We need 600 of these a year, two for each clock: the front corner uprights of a small glazed brass case, in plain view and handled when the clock is cleaned.

Take the foot of the upright's axis as datum. The base lies at 0 and the top frame at 88.5 mm. Both have a 2.6 mm hole on the axis and a 1.05 mm hole for a steady pin, 2.5 mm off the axis at 15°. The pins reach 2.3 mm past each joint face.

Two panes meet here at right angles, arriving from 180° and 270°, centred on the axis to within 0.1 mm. Their edges stop 2.4 mm from it. The glass is bevelled: 1.8 mm thick at the edge and 2.0 mm thick 1 mm further in. It must slide in lengthwise.

When the clock is snatched up by its handle, each upright carries up to about 12 N in tension.

Twelve newtons is nothing for brass; looks, glass and threads set the shape. I turn it from 8 mm C360 bar, which cuts cleanly and polishes well, then mill six flats 6.5 mm apart. The hexagon measures 7.5 mm over its corners, so it just comes out of that bar. Beads and coves are turned near both ends.

Two grooves 2.2 mm wide run the full length, so a pane can slide in from the end. Their floors lie 2.2 mm from the axis, which leaves 0.2 mm beyond the glass edge.

Each end is tapped M2.5, 6.5 mm deep. The groove floor leaves 0.95 mm of brass round the thread's outside diameter, and the tightest cove, 4.7 mm across, leaves 1.1 mm. One screw alone would let the column turn and pinch the glass, so a 1 mm hole beside it takes the steady pin. It sits under a corner of the hexagon, where there is most metal.

The part in CadQuery (millimetres):

```python
"""Column."""

from math import cos, radians, sin
import cadquery as cq

CASE_SCREW = 2.5
PIN_D = 1
COLUMN_H = 88.5
COLUMN_AF = 6.5
CHAMFER_R, BEAD_R, FILLET_R, COVE_R, NECK_R = 4, 3.2, 2.8, 2.35, 2.6
COLUMN_TURNING = [(CHAMFER_R, 2.1), (COVE_R, 3.3, 0.8), (COVE_R, 4.8, 0.6), (FILLET_R, 5.1), (FILLET_R, 5.5), (BEAD_R, 5.8, 0.8), (BEAD_R, 6.9, 0.8), (FILLET_R, 7.2), (FILLET_R, 7.6), (NECK_R, 7.6),
                  (NECK_R, 13), (FILLET_R, 13), (FILLET_R, 13.6), (BEAD_R, 13.8, 0.5), (BEAD_R, 14.5, 0.5), (FILLET_R, 14.7), (FILLET_R, 15.3), (CHAMFER_R, 16.1),
                  (CHAMFER_R, 75.9), (FILLET_R, 76.6), (FILLET_R, 77.2), (BEAD_R, 77.4, 0.6), (BEAD_R, 78.2, 0.6), (FILLET_R, 78.4), (FILLET_R, 78.9), (COVE_R + 0.15, 79.1, 0.5), (COVE_R + 0.15, 80.4, 0.5),
                  (FILLET_R, 80.6), (FILLET_R, 81.1), (BEAD_R, 81.3, 0.6), (BEAD_R, 82.2, 0.6), (FILLET_R, 82.4), (FILLET_R, 82.9), (COVE_R, 83.3, 0.8), (COVE_R, 85, 0.8), (CHAMFER_R, 86.3)]
GROOVE_W, GROOVE_FLOOR, COLUMN_TAP = 2.2, 2.2, 6.5
GROOVES = {"front": (180, 270), "hinge": (180,), "catch": (270,)}  # the ways they open; a front upright holds two panes, each of the two rear ones (hinge, catch) only one
STEADY_R = 2.5
STEADY_IN = 2.3


def polar(r, angle, origin=(0, 0)):
    return origin[0] + r * cos(radians(angle)), origin[1] + r * sin(radians(angle))


STEADY = polar(STEADY_R, 15)  # under a corner of the hexagon


def outline(points):
    """A face through points; a third number rounds that corner."""
    sketch = cq.Sketch().polygon([p[:2] for p in [*points, points[0]]])
    for x, y, radius in (p for p in points if len(p) == 3):
        sketch = sketch.reset().vertices(cq.selectors.NearestToPointSelector((x, y, 0))).fillet(radius)
    return sketch.reset()


def blind(d, depth, origin):
    """A drilled hole with its point."""
    return (
        cq.Workplane("XZ", origin=origin)
        .polyline([(0, 0), (d / 2, 0), (d / 2, depth), (0, depth + 0.3 * d)])
        .close()
        .revolve(360, (0, 0), (0, 1))
    )


def column_turning():
    return outline([(0, 0), (CHAMFER_R, 0), *COLUMN_TURNING, (CHAMFER_R, COLUMN_H), (0, COLUMN_H)])


def column(*grooves):
    """A hexagon with a flat to the corner of the case, and grooves for glass at these angles."""
    corner_r = COLUMN_AF / 2 / cos(radians(30))
    part = (
        cq.Workplane("XY")
        .polyline([polar(corner_r, angle) for angle in range(15, 375, 60)])
        .close()
        .extrude(COLUMN_H)
    )
    groove = (
        cq.Workplane("XY")
        .box(COLUMN_AF, GROOVE_W, COLUMN_H, centered=(False, True, False))
        .translate((GROOVE_FLOOR, 0, 0))
    )
    for angle in grooves:
        part = part.cut(groove.rotate((0, 0, 0), (0, 0, 1), angle))

    turning = cq.Workplane("XZ").placeSketch(column_turning()).revolve(360, (0, 0), (0, 1))
    part = part.intersect(turning)

    for hole in (blind(CASE_SCREW, COLUMN_TAP, (0, 0, 0)), blind(PIN_D, STEADY_IN, (*STEADY, 0))):
        part = part.cut(hole).cut(hole.mirror("XY", (0, 0, COLUMN_H / 2)))
    return part


result = column(*GROOVES["front"])
```
